- Job: hold a bare computer board on top of a quadcopter.
- Datum: the centre of four spacer tops; z up, y to the nose.
- Spacers: 6 mm across, tapped M3, at x = ±38, y = ±30.
- Computer: 102 mm square, 3.4 mm holes at x = ±45, y = ±47.5. Sockets hang up to 16.5 mm below it along both y ends, and cables plug in there. Memory hangs 9 mm below its middle.
- Its underside may be at most 25 mm above the datum.
- Guard posts stand on the computer's corners. Their M3 studs, 6 mm long, pass through the 1.6 mm board and fasten into this part.
- Load: 0.4 kg at 2.3 g (full thrust with no brick aboard), about 9 N, with vibration.
- The computer gives off up to 45 W and has its own fan.
- Cables run down both x sides and need places to be tied.
- 10 a year, for hot and dusty sites.

The sockets set the height. They hang 16.5 mm down, so pillars that end 22 mm above the datum, on a 3.6 mm floor, leave 1.9 mm under them. I print it in PETG on its floor; for ten a year that needs no tool.

The pillars are 9 mm across. Each has a 4 mm hole, 7 mm deep, for a heat-set M3 insert, because studs that come out for service would strip plain plastic. The stud reaches 4.4 mm into the insert.

Walls of 1.8 mm stand 18 mm high on the two x sides and stiffen the floor. Both y ends stay open for the plugs. Eight upright slots, 4 x 10 mm, in each wall let air through and take cable ties. Four windows of 28 x 39 mm lighten the floor and open it to air from below. The ribs between them are 7 mm wide, and the 3.4 mm spacer holes lie in the solid strips outside.

CAD program (CadQuery, mm):

```python
"""Computer holder."""

import cadquery as cq

M3_CLEAR = 3.4
M3_INSERT, INSERT_L = 4, 5  # heat-set insert
PLATE_T = 1.5
PLATE_GAP = 22
DECK_Z = PLATE_GAP / 2 + PLATE_T
SPACER_L = 20
SPACER_GRID = (76, 60)
COMPUTER_HOLES = (90, 95)
COMPUTER_Z = 54.5
HOLDER_Z = DECK_Z + SPACER_L
HOLDER_FLOOR, HOLDER_WALL, HOLDER_WALL_H, PILLAR_D, STACK_RIM = 3.6, 1.8, 18, 9, 5
HOLDER_WINDOW, HOLDER_WINDOW_GRID = (28, 39, 6), (35, 46)
VENT, VENT_PITCH, VENTS = (10, 4), 10, 8

across, along = COMPUTER_HOLES
height = COMPUTER_Z - HOLDER_Z
window_w, window_l, window_r = HOLDER_WINDOW

windows = (
    cq.Workplane("XY")
    .rarray(*HOLDER_WINDOW_GRID, 2, 2)
    .rect(window_w, window_l)
    .extrude(HOLDER_FLOOR)
    .edges("|Z")
    .fillet(window_r)
)
floor = (
    cq.Workplane("XY")
    .rect(across + 2 * STACK_RIM, along + 2 * STACK_RIM)
    .extrude(HOLDER_FLOOR)
    .edges("|Z")
    .fillet(STACK_RIM)
    .cut(windows)
)
walls = (
    cq.Workplane("XY")
    .rarray(across + PILLAR_D / 2, 1, 2, 1)
    .rect(HOLDER_WALL, along)
    .extrude(HOLDER_WALL_H)
)
vents = (
    cq.Workplane("YZ", origin=(0, 0, (HOLDER_FLOOR + HOLDER_WALL_H) / 2))
    .rarray(VENT_PITCH, 1, VENTS, 1)
    .slot2D(*VENT, 90)
    .extrude(across, both=True)
)
pillars = (
    cq.Workplane("XY")
    .rarray(*COMPUTER_HOLES, 2, 2)
    .circle(PILLAR_D / 2)
    .extrude(height)
)

result = (
    floor.union(walls)
    .cut(vents)
    .union(pillars)
    .copyWorkplane(cq.Workplane("XY", origin=(0, 0, height)))
    .rarray(*COMPUTER_HOLES, 2, 2)
    .hole(M3_INSERT, INSERT_L + 2)
    .copyWorkplane(cq.Workplane("XY", origin=(0, 0, height)))
    .rarray(*SPACER_GRID, 2, 2)
    .hole(M3_CLEAR)
)
```
